- Job: receive an M4 x 0.7 hand-tightened screw at the back of a plastic transformer housing. It must stay in place and not turn when the screw is out.
- Seat: a round 6.9 mm hole in polycarbonate, 3.85 mm deep from the rear face and widening to 6.97 mm at its inner end. Behind it moves another part, so nothing may project through.
- The screw arrives from inside, with some sideways play; its tip ends 4 mm beyond the rear face and must not be exposed.
- Outside, nearby lugs stand 9.7 mm proud, and the part shouldn't stand further out.
- Load: the pull of a screw tightened by hand, towards the inside.
- Indoor air up to 75 °C. The housing is closed for good after this part goes in.
- Each transformer has two, so 60,000 are needed a year.

The screw pulls inwards, so a broad shoulder on the outside can carry the load. The seat only has to stop rotation and keep the nut from dropping out, or being pushed out as the screw is started. That gives a round nut with a neck.

The neck is knurled and pressed hot into the 6.9 mm hole, so the plastic flows into the grooves. A smooth neck of 7 mm would bite only 0.05 mm a side at the face and under 0.02 mm at the inner end, too little to hold the nut. So the neck has a straight knurl rolled up to 7.3 mm over the crests, which bites 0.2 mm a side at the face and 0.17 mm at the inner end. Its 24 grooves, 0.35 mm deep, stop the nut turning. A waist 0.8 mm wide and 6.5 mm across, rolled in with the knurl, parts it into two bands; plastic flows in there too and keeps the nut from being pushed out. At 3.7 mm long it ends 0.15 mm short of the hole's inner end, clear of the moving part. The outer body is 12 mm across and 8 mm high, within the lugs' 9.7 mm, and its shoulder spreads the pull over the housing's face.

Cold heading in C10C steel forms body and neck together; nickel plating follows. A 5 mm countersink at the neck catches a screw that arrives off centre. At the outer end the bore is opened to 5 mm for 4.5 mm. This leaves about 7 mm of M4 thread to tap, ample for hand tightening, and the screw's tip stays sunk inside.

CAD program (build123d, mm):

```python
"""Thumb nut. The thumb screw's round nut. Its knurled neck keeps it in the housing and stops it turning."""

from build123d import *

THREAD = 4
KNOB_D = 12
NUT_H = 8
KNOB_EDGE = 0.6
NECK_D = 7.3  # over the knurl's crests
NECK_H = 3.7
NECK_EDGE = 0.3
KNURLS, KNURL_DEPTH = 24, 0.35
WAIST_D, WAIST_H = 6.5, 0.8  # parts the knurl into two bands; plastic flows in and holds the neck
NUT_MOUTH, NUT_RELIEF = 5, 4.5  # countersunk at the neck, and sunk so deep at the outer end
UP = (Align.CENTER, Align.CENTER, Align.MIN)
DOWN = (Align.CENTER, Align.CENTER, Align.MAX)

with BuildPart() as nut:
    Cylinder(KNOB_D / 2, NUT_H, align=UP)
    chamfer(nut.edges().filter_by(GeomType.CIRCLE), KNOB_EDGE)
    Cylinder(NECK_D / 2, NECK_H, align=DOWN)
    chamfer(nut.edges().sort_by(Axis.Z)[0], NECK_EDGE)
    with BuildSketch():
        with PolarLocations(NECK_D / 2, KNURLS):
            RegularPolygon(KNURL_DEPTH, 4)
    extrude(amount=-NECK_H, mode=Mode.SUBTRACT)
    with BuildSketch(Plane.XY.offset(-NECK_H / 2)):
        Circle(NECK_D)
        Circle(WAIST_D / 2, mode=Mode.SUBTRACT)
    extrude(amount=WAIST_H / 2, both=True, mode=Mode.SUBTRACT)
    with Locations(Location((0, 0, -NECK_H), (180, 0, 0))):
        CounterSinkHole(THREAD / 2, NUT_MOUTH / 2, counter_sink_angle=90)
    with Locations((0, 0, NUT_H)):
        Hole(NUT_MOUTH / 2, NUT_RELIEF)

result = nut.part
```
